Two battery packs stand side by side in an open carrier on a drone. Your part is the floor under them.

Datum: the middle of the surface they stand on, x along the row. Two upright plates have 108 mm between their inner faces. Each has 4.5 mm holes at x = -97, 0 and 97, 12 mm below the surface, and reaches 38 mm below it. End walls stand with 258.5 mm between them. Each pack is 126 × 54 mm and weighs 3.25 kg; both stand against one of the plates.

A strap 25 mm wide holds them. It runs along x under the floor, 10 mm below the surface and 32 mm off the middle, and must pass freely.

A 2 g landing makes 128 N. The carrier is open to ash and rain. 80 a year.

The floor has to bridge 108 mm, reach the holes in both plates and leave a tunnel for the strap. A channel with its flanges down does all three, and is one laser-cut blank with two folds.

It is 1.5 mm aluminium sheet of a grade that folds well. Even with all 128 N along the middle, bending is 128 × 108 / 4 = 3,460 N mm on a section of 97 mm³, or 36 MPa. In fact the packs stand near one flange.

The flanges are 21 mm deep. The holes, 12 mm below the back, then lie midway between the end of the bend and the free edge, with 6.75 mm of metal on each side. M4 screws go through them from outside. The length of 258.1 mm leaves 0.2 mm at each end wall. Nothing crosses the underside, so the strap runs straight through.

CAD program (FreeCAD, mm):

```python
"""Carrier floor."""

import FreeCAD as App
import Part
from FreeCAD import Vector

CLEAR = {3: 3.4, 4: 4.5, 5: 5.5}  # clearance holes
CARRIER_GAP = 108
PLATE_T = 1.5
SLOT_PITCH = 32.5
WALL_X = 4 * SLOT_PITCH
FLOOR_Z, FLOOR_FLANGE, FLOOR_SCREW_Z, FLOOR_SCREW_XS = -286, 21, -298, (-97, 0, 97)
Y = Vector(0, 1, 0)

FLOOR_L = 2 * WALL_X - PLATE_T - 0.4
FLOOR_HOLE = FLOOR_Z - FLOOR_SCREW_Z


def rounded_block(inset):
    """A block as long as the floor, with its two long bottom edges rounded."""
    width = CARRIER_GAP - 2 * inset
    block = Part.makeBox(FLOOR_L, width, FLOOR_FLANGE, Vector(-FLOOR_L / 2, -width / 2, inset))
    edges = [e for e in block.Edges
             if abs(e.CenterOfMass.x) < 0.01 and abs(e.CenterOfMass.z - inset) < 0.01]
    return block.makeFillet(2 * PLATE_T - inset, edges)


def make_carrier_floor():
    """A channel, drawn upside down: z = 0 is the surface the batteries stand on, and +z points down from it, along the flanges."""
    part = rounded_block(0).cut(rounded_block(PLATE_T))
    for x in FLOOR_SCREW_XS:
        part = part.cut(Part.makeCylinder(CLEAR[4] / 2, CARRIER_GAP, Vector(x, -CARRIER_GAP / 2, FLOOR_HOLE), Y))
    return part.removeSplitter()


result = make_carrier_floor()
Part.show(result)
```
